Design the housing that joins a servo motor to a ball screw and holds the screw's fixed bearings, with thrust up to 2.15 kN either way; two go into each test machine, 60 a year. Along the screw's axis from the bearing end, it takes two 28 x 8 mm bearings from 2 to 18 mm behind a cover with four M4 screws on a 40 mm circle, a lock nut up to 39.4 mm, and a 30 mm coupling from 43 to 78 mm, whose clamp screws lie at 48.5 and 72.5 mm, 10 mm off the axis; the motor has a 60 mm flange, a 50 x 3 mm spigot, M5 screws on a 70 mm circle and a 30 mm shaft. The mounting face lies 40 mm from the axis, with M6 screws 16 mm to either side at 20 and 66 mm and two 5 mm dowels at 43 mm, and one housing lies in a channel 60.3 mm wide.

Bearings and motor must share one axis, so a single block of 6061-T6 carries both. It is milled to 60 x 70 x 86 mm and bored from both ends.

The 28 mm bearing seat is 18 mm deep and ends at a neck with a 24 mm bore. The shoulder has 163 mm², so 2.15 kN presses on it with 13 MPa. Beyond the neck, a 36 mm bore leaves 3 mm around the coupling. At 86 mm length the motor's shaft reaches back to 56 mm, right through the coupling's far hub.

The coupling is tightened inside the closed block, so each side face has two 7 mm holes opposite the clamp screws: room for a key, but not for a finger. The foot has blind M6 threads and two 4.97 mm holes in which the dowels are pressed; the housing in the channel goes without them. Shared between two dowels, the peak thrust shears them at about 55 MPa.

CAD program (CadQuery, mm):

```python
"""Drive housing."""

import cadquery as cq

SIDES = (-1, 1)
PITCH = {3: 0.5, 4: 0.7, 5: 0.8, 6: 1, 8: 1.25, 12: 1.75}  # ISO metric coarse
CORE = {m: round(m - p + 0.01, 1) for m, p in PITCH.items()}  # tap drills
LEAD_IN = 0.5
FIXED_D = 28
FIXED_W = 8
MOTOR_SQ = 60
MOTOR_SPIGOT = 50
MOTOR_PCD = 70
MOTOR_HOLES = [(sx * MOTOR_PCD / 8 ** 0.5, sy * MOTOR_PCD / 8 ** 0.5) for sx in SIDES for sy in SIDES]
HOUSING_L, HOUSING_FOOT, HOUSING_ROOM, HOUSING_NECK, HOUSING_NECK_L = 86, 40, 36, 24, 4
HOUSING_SCREWS, HOUSING_DOWELS = [(s * 16, z) for s in SIDES for z in (20, 66)], [(s * 16, 43) for s in SIDES]
COVER_SPIGOT = 2
COVER_SCREW_R = 20
COVER_HOLES = [(COVER_SCREW_R * x, COVER_SCREW_R * y) for x, y in ((1, 0), (0, 1), (-1, 0), (0, -1))]
BEARING_TOP = COVER_SPIGOT + 2 * FIXED_W
COUPLING_L = 35
COUPLING_HUB = 11
COUPLING_AT = 43
COUPLING_KEY_HOLE = 7
COUPLING_SCREW_AT = 10
DOWEL_L = 16
DOWEL_SEAT = 4.97


def places(body, face, points):
    """Points on an outer face, measured from the part's origin."""
    return body.faces(face).workplane(origin=(0, 0, 0)).pushPoints(points)


def tapped(body, face, points, m, depth):
    """Blind threads, drilled three pitches deeper."""
    return places(body, face, points).cboreHole(CORE[m], m, depth, depth + 3 * PITCH[m])


def seat(body, face, d, depth):
    """H7 bore with a lead-in."""
    body = places(body, face, [(0, 0)]).hole(d, depth)
    return body.faces(face).edges("%CIRCLE").chamfer(LEAD_IN)


half = MOTOR_SQ / 2
housing = (
    cq.Workplane("XY")
    .box(MOTOR_SQ, HOUSING_FOOT + half, HOUSING_L, centered=False)
    .translate((-half, -HOUSING_FOOT, 0))
)
housing = seat(housing, "<Z", FIXED_D, BEARING_TOP)
housing = seat(housing, ">Z", MOTOR_SPIGOT, 4)
housing = places(housing, ">Z", [(0, 0)]).cboreHole(
    HOUSING_NECK, HOUSING_ROOM, HOUSING_L - BEARING_TOP - HOUSING_NECK_L
)
housing = tapped(housing, ">Z", MOTOR_HOLES, 5, 12)
housing = tapped(housing, "<Z", COVER_HOLES, 4, 8)
housing = tapped(housing, "<Y", HOUSING_SCREWS, 6, 13)
housing = places(housing, "<Y", HOUSING_DOWELS).hole(DOWEL_SEAT, DOWEL_L / 2 + 2)
hubs = (COUPLING_AT + COUPLING_HUB / 2, COUPLING_AT + COUPLING_L - COUPLING_HUB / 2)
for side in ("<X", ">X"):  # from either side a key reaches the coupling's clamp screws, a finger doesn't
    housing = places(housing, side, [(COUPLING_SCREW_AT, z) for z in hubs]).hole(COUPLING_KEY_HOLE, half)

result = housing
```
